In a welding table, each slat is pulled down on a folded steel beam by one screw and held up by two levelling studs. This part gives all three their threads, below the beam's top.

- Datum: the slat screw's axis. Screw M12 at 0; studs M10 at 50 to each side along the beam.
- The beam's top is 5 mm weldable steel, with clearance holes on those axes. Its flat underside is 40 mm wide between the bends.
- 69 mm is free each way along the beam.
- Tightened, the screw pulls up with 8.3 kN and the studs push down with half of that each.
- The studs are turned from below with a key.
- 7,200 a year.

Three threads in one line suggest one flat bar. It is laser-cut from 12 mm S235, then drilled and tapped. That thickness gives the M12 a thread one diameter long and the M10s a little more.

On its own the bar would fail. The studs bend it with 4.15 kN x 50 = 208 Nm, and at the centre hole (38 − 12) x 12² / 6 = 624 mm³ is left, so the stress would be 333 MPa against a yield of 235. It is therefore welded to the beam, whose folded section takes the bending.

The width of 38 keeps it on the 40 flat, clear of the bends. The length of 128 leaves 14 beyond each stud's axis and stays inside the free 138. Corners are rounded to 3.

The model, in FreeCAD:

```python
"""Nut bar. Welded under the beam's top. It gives a slat screw and its two studs their threads, and spreads their force to the beam's sides."""

import FreeCAD as App
import Part
from FreeCAD import Vector

M10 = 10
M12 = 12
STUD_PITCH = 100
NUT_BAR_LENGTH, NUT_BAR_WIDTH, NUT_BAR_THICK = 128, 38, 12
BAR_CORNER = 3
STUD_PAIR = [(s * STUD_PITCH / 2, 0) for s in (-1, 1)]

bar = Part.makeBox(NUT_BAR_LENGTH, NUT_BAR_WIDTH, NUT_BAR_THICK,
                   Vector(-NUT_BAR_LENGTH / 2, -NUT_BAR_WIDTH / 2, 0))
corners = [e for e in bar.Edges if e.BoundBox.ZLength > NUT_BAR_THICK / 2]
bar = bar.makeFillet(BAR_CORNER, corners)

holes = [Part.makeCylinder(M12 / 2, NUT_BAR_THICK + 2, Vector(0, 0, -1))]
for x, y in STUD_PAIR:
    holes.append(Part.makeCylinder(M10 / 2, NUT_BAR_THICK + 2, Vector(x, y, -1)))
bar = bar.cut(holes)

result = bar
Part.show(result)
```
